- Carries the photoelectric sensor that watches the film's edge in a slitter, and sets it anywhere across the film.
- Datum: the axis of a fixed steel bar, 25 mm square, running 1530 mm between two side plates. The slider travels along it.
- Sensor, 250 g, looks down at the film. Its top face lies 28 mm below the axis and is 90 mm long. It has two M4 threads, 10 mm deep, 78 mm apart and 23 mm in front of the axis.
- A 2 mm sheet finger for the sensor's lead lies on top, 19 mm above the axis. Its two 4.5 mm holes are 15 mm to the right of the middle, 6 mm in front of the axis and 8 mm behind.
- Moved and locked by hand, without tools; it must not tilt the sensor.
- Dry workshop air. Make 40 a year.

The sensor must slide easily, then stay square to the film. A block of 6061-T6 is milled, its square hole drilled and broached, and the whole anodised black. At 40 a year no mould or die would pay.

- The hole is 25.2 mm square and 54 mm long. Its 0.2 mm play allows about 0.2° of tilt along the bar.
- An M6 thread enters from behind for a thumb screw, which draws the hole's front face against the bar. The wall there is 11.3 mm, against 7.5 mm in front, to give the thread length.
- The foot is 95 mm long under a 54 mm body, so the sensor's screws stand clear of the body and can be reached from above. It still leaves 1530 − 95 = 1435 mm of travel.
- The top wall is 6.5 mm. M4 x 8 screws through the 2 mm finger go 6 mm into it and stop short of the bar.

The part in build123d (millimetres):

```python
"""Sensor slider."""

import math
from functools import cache
from build123d import *

CLEAR = {3: 3.2, 4: 4.5, 5: 5.5, 6: 6.6, 8: 9, 10: 11, 12: 13.5, 16: 17.5, 20: 22}  # clearance holes


def row_of(count, pitch, middle=0):
    return [middle + (k - (count - 1) / 2) * pitch for k in range(count)]


def about(size, middle=0):
    return middle - size / 2, middle + size / 2


RULE = 25
SLIDER_L = 54
SLIDER_FOOT = 95
SLIDER_UNDER = 28
SLIDER_PLAY = 0.2
SLIDER_CHAMFER = 1.5
SENSOR_SCREWS = row_of(2, 78)
FINGER_X = 15
FINGER_SCREWS = (-6, 8)
SLIDER_TOP = 19
CUT = Mode.SUBTRACT


def face_plane(axis, span):
    return {"x": Plane.YZ.offset(min(span)), "y": Plane.XZ.offset(-max(span)), "z": Plane.XY.offset(min(span))}[axis]


def rounded(corners):
    """A sketch of a polygon; a third number rounds that corner."""
    ends = []
    for k, corner in enumerate(corners):
        here = Vector(*corner[:2])
        back, on = ((Vector(*corners[j % len(corners)][:2]) - here).normalized() for j in (k - 1, k + 1))
        radius, half = (corner[2] if len(corner) > 2 else 0), math.radians(back.get_angle(on)) / 2
        middle = here + (back + on).normalized() * (radius / math.sin(half) - radius) if radius else None
        ends.append((here + back * (radius / math.tan(half)), middle, here + on * (radius / math.tan(half))))
    return outlined(ends)


def outlined(ends):
    with BuildSketch() as flat:
        with BuildLine():
            for k, (first, middle, last) in enumerate(ends):
                if (first - ends[k - 1][2]).length > 1e-6:
                    Line(ends[k - 1][2], first)
                if middle is not None:
                    ThreePointArc(first, middle, last)
        make_face()
    return flat.sketch


def oblong(u, v, radius=0):
    return rounded([(u[0], v[0], radius), (u[1], v[0], radius), (u[1], v[1], radius), (u[0], v[1], radius)])


def prism(axis, sketch, span, mode=Mode.ADD):
    plane = face_plane(axis, span)
    extrude(plane * sketch, amount=abs(span[1] - span[0]), dir=plane.z_dir, mode=mode)


def block(x, y, z, mode=Mode.ADD):
    with Locations((sum(x) / 2, sum(y) / 2, sum(z) / 2)):
        Box(abs(x[1] - x[0]), abs(y[1] - y[0]), abs(z[1] - z[0]), mode=mode)


def rods(axis, places, d, span, mode=Mode.ADD):
    with Locations(*[face_plane(axis, span).location * Pos(*place) for place in places]):
        Cylinder(d / 2, abs(span[1] - span[0]), align=(Align.CENTER, Align.CENTER, Align.MIN), mode=mode)


def holes(axis, places, d, span):
    rods(axis, places, d, span, CUT)


def bore(d, span, axis="z"):
    rods(axis, [(0, 0)], d, span, CUT)


@cache
def make_sensor_slider():
    with BuildPart() as slider:
        prism("z", oblong(about(SLIDER_L), (-20, 24), 3), (-20, SLIDER_TOP))
        chamfer(slider.edges().group_by(Axis.Z)[-1], SLIDER_CHAMFER)
        prism("z", oblong(about(SLIDER_FOOT), (-32, 24), 3), (-SLIDER_UNDER, -20))
        block(about(SLIDER_L), about(RULE + SLIDER_PLAY, SLIDER_PLAY / 2), about(RULE + SLIDER_PLAY, -SLIDER_PLAY / 2), CUT)
        bore(6, (0, 24), "y")
        holes("z", [(x, -23) for x in SENSOR_SCREWS], CLEAR[4], (-SLIDER_UNDER, -20))
        holes("z", [(FINGER_X, y) for y in FINGER_SCREWS], 4, (0, SLIDER_TOP))
    return slider.part


result = make_sensor_slider()
```
